- Quick-release lever that a rider closes by hand to lock the handlebar height of a scooter.
- Datum: the centre of a 10 x 16 mm steel cross nut on which it turns. An M6 bolt runs through the nut to the left, into the clamp.
- The lever bears on a flat steel washer to the left, 9.9 mm from the datum when shut.
- It must let the bolt go slack by at least 1.5 mm, stop at both ends of its swing, and stay shut over rough pavement.
- Shut, it lies across the front of the clamp. Clamp and adjusting nut reach 7 mm ahead of the datum, and the bolt's end is 41 mm to its left.
- Finger load: 100 N at the tip.
- Outdoors, handled daily, 20,000 a year.

Cam, blade and stops in one piece make this a die casting. It is A380 with 1 degree of draft, polished and given a clear powder coat. Its eye is reamed to 10.1 mm only after that, as 0.06 mm of coat on its wall would leave 9.98 mm, too tight for the 10 mm nut.

The cam has a 9 mm radius and sits 1 mm off the pin. Shut, it has turned 10 degrees past its highest point, so vibration pushes it further shut. Opening by 110 degrees brings a 1 mm deep flat on to the washer, and the bolt gains 2.2 mm of slack. The lever also rests on that flat.

A 6.6 mm slot clears the bolt through the whole swing, and its two floors are the end stops.

The blade is 5 mm thick and 16 mm wide. It passes 2.5 mm in front of the clamp and ends 44.5 mm from the pin, just beyond the bolt's end, where a finger can hook it. At 100 N it bends to about 60 MPa, well under the alloy's yield of 160.

CAD program (CadQuery, mm):

```python
"""Bar lever."""

from math import acos, atan2, cos, degrees, dist, radians, sin, tan
import cadquery as cq

CAM_R, CAM_THROW, CAM_PAST, CAM_OPEN, CAM_FLAT = 9, 1, 10, 110, 1
BARREL_D, LEVER_EYE, LEVER_W, LEVER_SLOT = 10, 10.1, 16, 6.6
BAR_LEVER = [(3, 4), (-10, 12), (-42, 12)], 20, 5  # it shuts across the front of its clamp
ROD_D = 6


def polar(r, angle, centre=(0, 0)):
    return centre[0] + r * cos(radians(angle)), centre[1] + r * sin(radians(angle))


def heading(start, end):
    return degrees(atan2(end[1] - start[1], end[0] - start[0]))


CAM_CENTRE = polar(CAM_THROW, 180 + CAM_PAST)
SLOT_WAY = 180 + CAM_OPEN / 2


def lever_slot():
    """The bolt's slot in the cam; its two floors stop the lever shut and open."""
    apex = polar((ROD_D / 2 + 0.02) / sin(radians(CAM_OPEN / 2)), CAM_OPEN / 2)
    length = 80
    flare = 2 * length * tan(radians(1))
    plane = cq.Plane(
        origin=(*polar(-BARREL_D / 2, SLOT_WAY), 0),
        xDir=(*polar(1, SLOT_WAY + 90), 0),
        normal=(*polar(1, SLOT_WAY), 0),
    )
    wedge = (
        cq.Workplane("XY")
        .polyline([apex, polar(150, 180, apex), polar(150, 180 + CAM_OPEN, apex)])
        .close()
        .extrude(LEVER_W, both=True)
    )
    return (
        cq.Workplane(plane)
        .rect(4 * CAM_R, LEVER_SLOT)
        .workplane(offset=length)
        .rect(4 * CAM_R + flare, LEVER_SLOT + flare)
        .loft()
        .intersect(wedge)
    )


def lever_outline(blade, bends, thickness, z):
    """The cam and its blade at height z, drawn in by the 1 degree draft."""
    start, corner, tip = blade
    inset = z * tan(radians(1))
    half, round_r = thickness / 2, 2.5

    # the blade's bend
    turn = 180 - heading(start, corner)
    square = 90 - turn
    bend = (corner[0] - bends * tan(radians(turn / 2)), corner[1] - bends)

    # the round between the cam and the top of the blade
    reach = CAM_R + round_r
    nx, ny = polar(1, square)
    rise = (start[0] - CAM_CENTRE[0]) * nx + (start[1] - CAM_CENTRE[1]) * ny + half + round_r
    top = square + degrees(acos(rise / reach))
    top_round = polar(reach, top, CAM_CENTRE)

    # the round between the cam and the underside of the bend
    span = dist(CAM_CENTRE, bend)
    under_reach = bends - half - round_r
    under = heading(CAM_CENTRE, bend) - degrees(
        acos((reach**2 + span**2 - under_reach**2) / (2 * reach * span))
    )
    under_round = polar(reach, under, CAM_CENTRE)
    meet = heading(bend, under_round)

    half_in = half - inset
    outer, inner = bends + half_in, bends - half_in
    cam_r, round_in = CAM_R - inset, round_r + inset
    return (
        cq.Workplane("XY", origin=(0, 0, z))
        .moveTo(*polar(outer, square, bend))
        .threePointArc(polar(outer, 90 - turn / 2, bend), polar(outer, 90, bend))
        .lineTo(tip[0], tip[1] + half_in)
        .threePointArc((tip[0] - half_in, tip[1]), (tip[0], tip[1] - half_in))
        .lineTo(*polar(inner, 90, bend))
        .threePointArc(polar(inner, (90 + meet) / 2, bend), polar(inner, meet, bend))
        .threePointArc(
            polar(round_in, (meet + under + 180) / 2, under_round),
            polar(cam_r, under, CAM_CENTRE),
        )
        .threePointArc(polar(cam_r, (under + top) / 2, CAM_CENTRE), polar(cam_r, top, CAM_CENTRE))
        .threePointArc(
            polar(round_in, (top + 180 + square + 180) / 2, top_round),
            polar(round_in, square + 180, top_round),
        )
        .close()
        .val()
    )


def cam_flat():
    """What is cut from the upper half of the cam to leave its drafted flat."""
    way = 180 + CAM_OPEN
    plane = cq.Plane(
        origin=(*CAM_CENTRE, 0),
        xDir=(*polar(1, way), 0),
        normal=(*polar(1, way - 90), 0),
    )
    flat = CAM_R - CAM_FLAT
    return (
        cq.Workplane(plane)
        .polyline([
            (flat, 0),
            (CAM_R + CAM_FLAT, 0),
            (CAM_R + CAM_FLAT, LEVER_W),
            (flat - LEVER_W * tan(radians(1)), LEVER_W),
        ])
        .close()
        .extrude(CAM_R / 2, both=True)
    )


def lever_blank(blade, bends, thickness):
    outlines = [lever_outline(blade, bends, thickness, z) for z in (0, LEVER_W / 2)]
    return (
        cq.Workplane(obj=cq.Solid.makeLoft(outlines, True))
        .cut(cam_flat())  # the open lever rests on this flat
        .mirror("XY", union=True)
        .cut(lever_slot())
    )


def cam_lever(*blade):
    eye = cq.Workplane("XY").circle(LEVER_EYE / 2).extrude(LEVER_W, both=True)
    return lever_blank(*blade).cut(eye)


result = cam_lever(*BAR_LEVER)
```
